The gas inlet of an enclosed vacuum pump comes up through the top of its cabinet. This cover closes the top in front of the inlet; another cover closes the rest.

All positions are from the inlet's axis.

- The inlet flange is 130 mm across. The pump stands on rubber and can move 2.5 mm sideways.
- The cover must come off while the customer's pipe stays on the inlet.
- The rear cover ends 0.25 mm behind the axis. The front cover of the cabinet begins 102 mm ahead of it.
- Support: a flat ledge on each side, from 171 to 185 mm out, with M5 threads at ±178 mm, 18 and 82 mm ahead of the axis.
- The cabinet is 390 mm wide.
- The cover has to be earthed through the frame.
- 1,000 machines a year, one cover each.

The pipe stays in place, so no cover may close round it. I part the top across the inlet's axis, and this cover gets half of the round opening. It can then be lifted and drawn away forward.

The opening has a radius of 75 mm. That leaves 10 mm round the flange, and 7.5 mm when the pump has moved as far as it can. The rear edge lies 0.25 mm ahead of the axis, which makes a seam of 0.5 mm with the other cover.

The rest is a flat sheet of DC01, 1.5 mm thick and 382 mm wide, that lies on both ledges. Four 5.5 mm holes take its M5 screws.

A sheet that is only flat is too weak ahead of the opening. Just 26.5 mm of it is left there, in a span of 342 mm between the ledges. A hand that leans on it with 100 N causes about 300 MPa even if both ends are held fast, and DC01 yields at 280 MPa or less. So the front edge has a flange, bent down 15 mm and 320 mm long, with a relief cut at each end. The flange passes between the cabinet's front posts, which begin 163.5 mm out. It raises the strip's section modulus from 10 to 90 mm³. Even with both ends free to tilt, the same hand bends the strip with 100 x 342 / 4 = 8,550 N mm, which makes about 95 MPa.

The front edge ends at 101.5 mm, which leaves a gap of 0.5 mm. At 102 mm, just where the front cover begins, coating and tolerances can press the two together.

It is laser-cut, its edges are brushed, the flange is bent on a press brake, and it is powder-coated. At 1,000 a year a press tool wouldn't pay back for this outline. One screw seat is masked, because powder would insulate the cover from the frame.

CAD program (CadQuery, mm):

```python
"""Front top cover."""

import cadquery as cq

HALF_WIDTH = 195
FRONT_Y = 745
FRONT_GAP = 0.5  # to the front cover, for coating and tolerances
SKIN_T = 1.5
POST_T = 4
EDGE_BREAK = 0.2  # the panels' cut edges are brushed before coating
POST_X = HALF_WIDTH - SKIN_T
DECK_X = POST_X - POST_T
TOP_SCREW_X, TOP_SCREW_Y = 178, (22, 255, 490, 625, 661, 725)
INLET_OPENING = 150
TOP_SEAM = 0.5
INLET_Y = 643
FRONT_EDGE = FRONT_Y - FRONT_GAP - INLET_Y
FLANGE_L, FLANGE_H = 320, 15  # stiffens the front edge, and passes between the front posts
BEND = 2 * SKIN_T  # outside radius
FLANGE_ROOT = FRONT_EDGE - BEND - 1
CLEAR = {3: 3.4, 4: 4.5, 5: 5.5, 6: 6.6, 8: 9, 10: 11, 12: 13.5, 16: 18}
SIDES = (-1, 1)

TOP_SCREWS = [(side * TOP_SCREW_X, y - INLET_Y) for side in SIDES for y in TOP_SCREW_Y]

inlet = cq.Workplane("XY").circle(INLET_OPENING / 2).extrude(-SKIN_T)
screw_holes = cq.Workplane("XY").pushPoints(TOP_SCREWS).circle(CLEAR[5] / 2).extrude(-SKIN_T)

# Makes room for the bend, with a relief cut at each end
bend_room = cq.Workplane("XY", origin=(0, FLANGE_ROOT, -SKIN_T)).box(
    FLANGE_L + 2 * BEND,
    FRONT_EDGE - FLANGE_ROOT,
    SKIN_T,
    centered=(True, False, False),
)
flange = (
    cq.Workplane("YZ", origin=(-FLANGE_L / 2, 0, 0))
    .moveTo(FLANGE_ROOT, 0)
    .lineTo(FRONT_EDGE - BEND, 0)
    .tangentArcPoint((BEND, -BEND))
    .lineTo(FRONT_EDGE, -FLANGE_H)
    .lineTo(FRONT_EDGE - SKIN_T, -FLANGE_H)
    .lineTo(FRONT_EDGE - SKIN_T, -BEND)
    .tangentArcPoint((SKIN_T - BEND, BEND - SKIN_T))
    .lineTo(FLANGE_ROOT, -SKIN_T)
    .close()
    .extrude(FLANGE_L)
    .faces("<Z")
    .edges("|X")
    .chamfer(EDGE_BREAK)
)

# The origin lies at the inlet's centre, on the top face
cover = (
    cq.Workplane("XY", origin=(0, TOP_SEAM / 2, -SKIN_T))
    .box(
        2 * (DECK_X + SKIN_T),
        FRONT_EDGE - TOP_SEAM / 2,
        SKIN_T,
        centered=(True, False, False),
    )
    .cut(inlet)
    .edges("not |Z")
    .chamfer(EDGE_BREAK)
    .cut(screw_holes)
    .cut(bend_room)
    .union(flange)
)

result = cover
```
